A pilot's camera hangs between two upright side plates, 28.5 mm apart, in a quadcopter's nose. Please design the side plate; we need 6,000 a year.

Take x from the craft's centre, nose negative, and heights from the lower deck. The upper deck's underside is at 31 mm and must not rest on this plate. Slots 8 × 1.6 mm wait in the lower deck (4 mm thick) at x = −47.3, and in the upper deck (2 mm thick) at x = −47.3 and −31.3. Their ends are round, and their width is cut 0.1 mm over the sheet as gauged. In front, at x = −56.3, stands a spacer: a 5.5 mm hexagon for 3 mm at each end, tapering to 4.6 mm round by 4.5 mm from the ends. Boards start at x = −18.5.

The camera pivots on an M2 screw at (−39, 15.5) and tilts through 45 degrees. A second M2 screw locks it, 5, 6.5 or 9.5 mm from the pivot depending on make. The plate must stand unaided until the upper deck goes on. Carbon and glass fibre can't be cut here.

The slots settle the sheet: 1.5 mm phenolic laminate leaves 0.1 mm of play. It is routed flat in one set-up, and with no countersink or bevel on either face the same piece serves left and right.

The body is 30.9 mm high, so the upper deck clears it by 0.1 mm. Two tabs go up and one down, each 6.8 mm long with chamfered corners. Round 1.2 mm reliefs at the shoulders let the tabs seat fully despite the cutter's radius.

The front edge is at x = −53.4 beside the spacer's waist. It steps back to −52.6 at top and bottom, which clears the hexagon's corners however the spacer is turned. The foot runs back to x = −35, behind the centre of mass, so the plate stands in its slot.

Around the 2.2 mm pivot hole are four curved slots, one each at 5 and 6.5 mm radius and two at 9.5 mm. The shortest spans 56 degrees, enough for the full tilt.

CAD program (CadQuery, mm):

```python
"""Camera plate. Drawn flat: its y is the height above the bottom plate."""

import math

import cadquery as cq

BOTTOM_T = 4
TOP_T = 2
THIN_T = 1.5  # this plate's sheet
DECK_GAP = 31  # a full-size camera's body, 26 high and 15 deep, sweeps a circle of 30 as it tilts
HEX_END_L = 3
WAIST_TAPER_L = 1.5
WAIST_FROM = HEX_END_L + WAIST_TAPER_L
CAMERA_PLATE_H = DECK_GAP - 0.1  # the top plate seats on the standoffs, never on these shoulders
CAMERA_FRONT_X = -53.4
CAMERA_STEP_X = -52.6  # both front corners stand back, to clear the standoff's hexagons at any clocking
CAMERA_HEEL_X = -35  # the foot reaches well behind the centre of mass, so the plate stands by itself
CAMERA_BACK = ((CAMERA_HEEL_X, 0), (CAMERA_HEEL_X, 3), (-27.6, 7.3), (-26, 22), (-26, CAMERA_PLATE_H))
CAMERA_CORNER_R = 1
TAB_X = (-47.3, -31.3)  # both in the top plate, the first also in the bottom plate
TAB_L = 6.8  # its corners stop in the slot's round ends, with 0.08 of play each way
TAB_LEAD_IN = 0.4
LOWER_TAB_H = BOTTOM_T - 0.2
TAB_RELIEF_D = 1.2  # clears the cutter's radius at each shoulder
CAMERA_PIVOT = (-39, DECK_GAP / 2)  # the camera's tilt axis, midway between the decks: 0 to 45 degrees
M2_HOLE = 2.2  # ISO 273, fine: the camera's pivot and locking screws
TILT_SLOTS = ((9.5, 186, 270), (5, 176, 268), (6.5, 72, 128), (9.5, -55, 55))  # radius, from and to (degrees)
NOTCH = (3.8, 1.5)
NOTCH_Z = 23.5


def round_corners(body, corners, radius):
    """Rounds the body's upright edges at the corners."""
    points = [cq.Vector(x, y, THIN_T / 2) for x, y in corners]
    edges = body.edges("|Z").filter(lambda e: any((e.Center() - p).Length < 0.01 for p in points))
    return edges.fillet(radius)


def tilt_slot(radius, start, end):
    """A round-ended slot along an arc about the camera's pivot."""

    def at(r, degrees):
        angle = math.radians(degrees)
        return (r * math.cos(angle), r * math.sin(angle))

    inner, outer = radius - M2_HOLE / 2, radius + M2_HOLE / 2
    middle = (start + end) / 2
    return (
        cq.Workplane("XY", origin=(*CAMERA_PIVOT, 0))
        .moveTo(*at(outer, start))
        .threePointArc(at(outer, middle), at(outer, end))
        .tangentArcPoint(at(inner, end), relative=False)
        .threePointArc(at(inner, middle), at(inner, start))
        .tangentArcPoint(at(outer, start), relative=False)
        .close()
        .extrude(THIN_T)
    )


tabs = [(x, CAMERA_PLATE_H, TOP_T) for x in TAB_X] + [(TAB_X[0], 0, -LOWER_TAB_H)]  # middle, shoulder, height

plate = (
    cq.Workplane("XY")
    .polyline([
        (CAMERA_FRONT_X, WAIST_FROM), (CAMERA_STEP_X, HEX_END_L), (CAMERA_STEP_X, 0), *CAMERA_BACK,
        (CAMERA_STEP_X, CAMERA_PLATE_H), (CAMERA_STEP_X, DECK_GAP - HEX_END_L), (CAMERA_FRONT_X, DECK_GAP - WAIST_FROM),
    ])
    .close()
    .extrude(THIN_T)
)
corners = [*CAMERA_BACK[:-1], (CAMERA_STEP_X, HEX_END_L), (CAMERA_STEP_X, DECK_GAP - HEX_END_L)]
plate = round_corners(plate, corners, CAMERA_CORNER_R)

for x, shoulder, height in tabs:
    relief_x = (TAB_L + TAB_RELIEF_D) / 2
    reliefs = (
        cq.Workplane("XY")
        .pushPoints([(x - relief_x, shoulder), (x + relief_x, shoulder)])
        .circle(TAB_RELIEF_D / 2)
        .extrude(THIN_T)
    )
    tab = cq.Workplane("XY").center(x, shoulder + height / 2).rect(TAB_L, abs(height)).extrude(THIN_T)
    plate = plate.cut(reliefs).union(tab)
plate = plate.edges("|Z").edges(">Y or <Y").chamfer(TAB_LEAD_IN)

plate = plate.cut(cq.Workplane("XY").center(CAMERA_FRONT_X, NOTCH_Z).slot2D(2 * NOTCH[0], NOTCH[1]).extrude(THIN_T))
for radius, start, end in TILT_SLOTS:
    plate = plate.cut(tilt_slot(radius, start, end))
plate = plate.cut(cq.Workplane("XY").center(*CAMERA_PIVOT).circle(M2_HOLE / 2).extrude(THIN_T))

result = plate
```
